A shallow fan case, open at the bottom, needs a strong rim along two opposite sides. This part is that rim, and the same part serves both sides: 4,000 a year. Measures in mm from the fan's axis and up from the open face.

- The case wall's inside is at 264 and is 61 high. Thin rims on the neighbouring sides end on the corners' 45° lines, with inner edges at 229.
- The fan's bridge, a channel 136 wide inside with its flanges upward and its ends at 226 out, lies under the rim with M4 screws at 219 out, ±55 along. Drive and bridge weigh about 3.6 kg and must not ring near the wheel's 27 Hz.
- A filter frame hangs from two M4 screws at 242.5 out, ±225 along, and must stop 5 below the open face.
- A 4.2 cable runs along the wall 30 up, and is tied at 60 and 130 along.

Stiffness decides this part. Bending stiffness goes with thickness cubed, so 2 mm steel is eight times as stiff as a 1 mm rim. I punch and fold it from DC01 and coat it together with the case.

The leg stands 59 mm up the wall, nearly its full height, so it can be spot welded there and stiffen the wall as well. The flange runs in to 229, level with the neighbouring rims, and its ends are mitred to meet them.

The bridge's screws lie further in, so a tongue 130 wide and 18 long reaches out for them. It fits between the channel's flanges with 3 mm a side. Its 5.4 mm holes take blind clinch nuts. The 7.1 mm holes at ±225 take clinched standoffs, on which the filter stops. Two bridges lanced 4 mm out of the leg hold the cable's ties, with no extra clips.

The part in FreeCAD (millimetres):

```python
"""Rim angle. x runs along the rim and y outward from the fan's axis; z = 0 is the case's closed top, so the open face is at z = -62."""

from math import radians, sqrt, tan

import FreeCAD as App
import Part
from FreeCAD import Vector

T = 1  # sheet of case, inlet plate, cover and wheel; every fold's inside radius is one thickness
SEAM = 0.2
M3 = 3
M4 = 4
CLINCH_HOLE = {M3: 4.2, M4: 5.4}
CASE, CASE_D = 530, 62
RIM = 36
ANGLE_T = 2
ANGLE_H = 59
ANGLE_L = CASE - 2 * (T + 2 * ANGLE_T + SEAM)
TONGUE_L, TONGUE_W = 18, 130  # on the rim angles, for the bridge
BRIDGE_X, BRIDGE_Y = 219, 55
LANCE_L, LANCE_W, LANCE_H = 24, 5, 4  # tie points for the motor's lead
WALL_LANCES = (60, 130)
WALL_LANCE_Z = -32
FILTER = 500
FRAME_W = 15
FIX_X = 225
FIX_U = 7.5
BAY = FILTER - 2 * FRAME_W  # inside the frame's webs
STANDOFF_D = 7.1


def corners(x, y):
    return [(-x, y), (x, y), (-x, -y), (x, -y)]


BRIDGE_SCREWS = corners(BRIDGE_Y, BRIDGE_X)
FILTER_SCREWS = corners(FIX_X, BAY / 2 + FIX_U)


def prism(points, way):
    """The closed polygon through the points, extruded."""
    return Part.Face(Part.makePolygon(points + points[:1])).extrude(way)


def lanced(sheet, t, places):
    """The sheet with a bridge for a cable tie raised towards -y at each place on its face."""
    bridges, slots = [], []
    for z, solids in ((0, bridges), (-t, slots)):
        w = (LANCE_L + (t + 2 * z) * tan(radians(22.5))) / 2
        for place in places:
            base = place + Vector(0, -z, -LANCE_W / 2)
            points = [(-w, 0), (w, 0), (w - LANCE_H, -LANCE_H), (LANCE_H - w, -LANCE_H)]
            solids.append(prism([base + Vector(u, v, 0) for u, v in points], Vector(0, 0, LANCE_W)))
    return sheet.fuse(bridges).removeSplitter().cut(slots).removeSplitter()


# one of two opposite rims, which carry the drive and the filter; its leg doubles the wall
t = ANGLE_T
x = ANGLE_L / 2
y = CASE / 2 - T  # outside of the leg
top = ANGLE_H - CASE_D
fold_y, fold_z = y - 2 * t, 2 * t - CASE_D  # axis of the fold


def at(y, z):
    return Vector(-x, y, z)


def fold(r):
    """Quarter circle from the leg to the flange."""
    middle = at(fold_y + r / sqrt(2), fold_z - r / sqrt(2))
    return Part.Arc(at(fold_y + r, fold_z), middle, at(fold_y, fold_z - r)).toShape()


section = Part.Wire([
    Part.makeLine(at(y, top), at(y, fold_z)),
    fold(2 * t),
    Part.makeLine(at(fold_y, -CASE_D), at(fold_y, t - CASE_D)),
    fold(t),
    Part.makeLine(at(y - t, fold_z), at(y - t, top)),
    Part.makeLine(at(y - t, top), at(y, top)),
])
leg = Part.Face(section).extrude(Vector(ANGLE_L, 0, 0))

# flange with mitred ends and the tongue
edge = CASE / 2 - RIM
half = [
    (x, fold_y),
    (edge - SEAM, edge),
    (TONGUE_W / 2, edge),
    (TONGUE_W / 2, edge - TONGUE_L),
]
outline = half + [(-u, v) for u, v in reversed(half)]
flange = prism([Vector(u, v, -CASE_D) for u, v in outline], Vector(0, 0, t))
angle = leg.fuse(flange).removeSplitter()

holes = []
for d, places in ((STANDOFF_D, FILTER_SCREWS), (CLINCH_HOLE[M4], BRIDGE_SCREWS)):
    for u, v in places[:2]:
        holes.append(Part.makeCylinder(d / 2, t + 2, Vector(u, v, -CASE_D - 1)))
angle = angle.cut(holes)

result = lanced(angle, t, [Vector(u, y - t, WALL_LANCE_Z) for u in WALL_LANCES])
Part.show(result)
```
